Hoses and a cable run up a lifting mast and over pulleys. At three places they must be gripped, so that the taut moving runs don't drag on the fixed ones. Each grip is a pair of like halves; design the half.

- Four lines lie side by side, though at one place the thick one is missing. From the middle thin one, their centres are at −24.5 (14 mm diameter) and −10.5, 0 and 10.5 (8 mm each).
- M6 screws at −38 and 20 pass through both halves into the mast, square to the row.
- The lines are rubber- or plastic-covered, and the mast shakes. They must neither slip nor be cut.
- The halves go on after the lines are laid.
- Indoors, with some oil. Six halves per truck, 720 a year.

A half is a bar with four half-round grooves, and that outline can be cut in one pass. I laser-cut it from 15 mm aluminium 6061, which oil doesn't attack, and then drill the two 6.6 mm screw holes across it.

The grooves make bores of 13.6 and 7.6 mm when two halves meet, 0.4 less than the lines, so closing the screws squeezes every line along 15 mm. The halves touch before the lines are crushed, which keeps the grip the same whoever tightens it.

The bar is 70 by 10 mm. The thick hose's groove leaves 3.2 mm behind it, and the ribs between lines are about 3 mm. As the profile is the same from both ends, a half turned over is its own partner, and only one part has to be stocked. All halves are tumbled, so that no cut edge can bite into a hose.

The model, in build123d:

```python
"""Hose clamp."""

import math
from functools import cache
from build123d import *

FAR = 3000
CLEAR = {3: 3.4, 4: 4.5, 5: 5.5, 6: 6.6, 8: 9, 10: 11, 12: 13.5, 16: 17.5, 20: 22}
CHAIN_X = 160
PULLEY_W = 26
HOSE_D = 14
MAST_SHEAVE_W = 60
TILT_HOSE_PITCH = 10.5
TILT_HOSE_D = 8
HEAD_GROOVES = [(k * TILT_HOSE_PITCH, TILT_HOSE_D) for k in (-1, 0, 1)]  # place and diameter of the cable and both tilt hoses
MAST_GROOVES = [(-19, HOSE_D), *((x + 5.5, d) for x, d in HEAD_GROOVES)]  # and the free lift's hose beside them
HOSE_X = CHAIN_X - PULLEY_W / 2 - 1 - MAST_SHEAVE_W / 2
CLAMP_T = 10
CLAMP_H = 15
CLAMP_END = 6
CLAMP_SQUEEZE = 0.4
CLAMP_SCREWS = (-38, 20)
CLAMP_X = HOSE_X + MAST_GROOVES[2][0]


def outline(*corners):
    """A face from its corners (u, v), or (u, v, radius) where they are rounded."""
    if sum(a[0] * b[1] - b[0] * a[1] for a, b in zip(corners, (*corners[1:], corners[0]))) < 0:
        corners = corners[::-1]
    points, runs = [Vector(c[0], c[1]) for c in corners], []
    for k, (corner, point) in enumerate(zip(corners, points)):
        if len(corner) < 3 or corner[2] <= 0:
            runs.append([point])
            continue
        back, on = (points[k - 1] - point).normalized(), (points[(k + 1) % len(points)] - point).normalized()
        half = math.acos(back.dot(on)) / 2
        reach = corner[2] / math.tan(half)
        runs.append([point + back * reach, point + (back + on).normalized() * (corner[2] / math.sin(half) - corner[2]), point + on * reach])
    edges = []
    for run, following in zip(runs, (*runs[1:], runs[0])):
        if len(run) == 3:
            edges.append(Edge.make_three_point_arc(*run))
        if (following[0] - run[-1]).length > 1e-6:
            edges.append(Edge.make_line(run[-1], following[0]))
    return Face(Wire(edges))


def rectangle(u0, u1, v0, v1, r=0):
    return outline((u0, v0, r), (u1, v0, r), (u1, v1, r), (u0, v1, r))


def rod(d, z0, z1, points=((0, 0),), plane=Plane.XY, mode=Mode.ADD):
    with Locations(*[plane.location * Pos(u, v, z0) for u, v in points]):
        Cylinder(d / 2, z1 - z0, align=(Align.CENTER, Align.CENTER, Align.MIN), mode=mode)


def holes(d, points=((0, 0),), plane=Plane.XY, z0=-FAR, z1=FAR):
    rod(d, z0, z1, points, plane, Mode.SUBTRACT)


@cache
def make_hose_clamp():  # one of two like halves, which meet on y = 0 and squeeze each line
    with BuildPart() as half:
        extrude(rectangle(CLAMP_SCREWS[0] - CLAMP_END, CLAMP_SCREWS[1] + CLAMP_END, 0, CLAMP_T), CLAMP_H / 2, both=True)
        for x, d in MAST_GROOVES:
            holes(d - CLAMP_SQUEEZE, [(HOSE_X + x - CLAMP_X, 0)])
        holes(CLEAR[6], [(u, 0) for u in CLAMP_SCREWS], Plane.XZ)
    return half.part


result = make_hose_clamp()
```
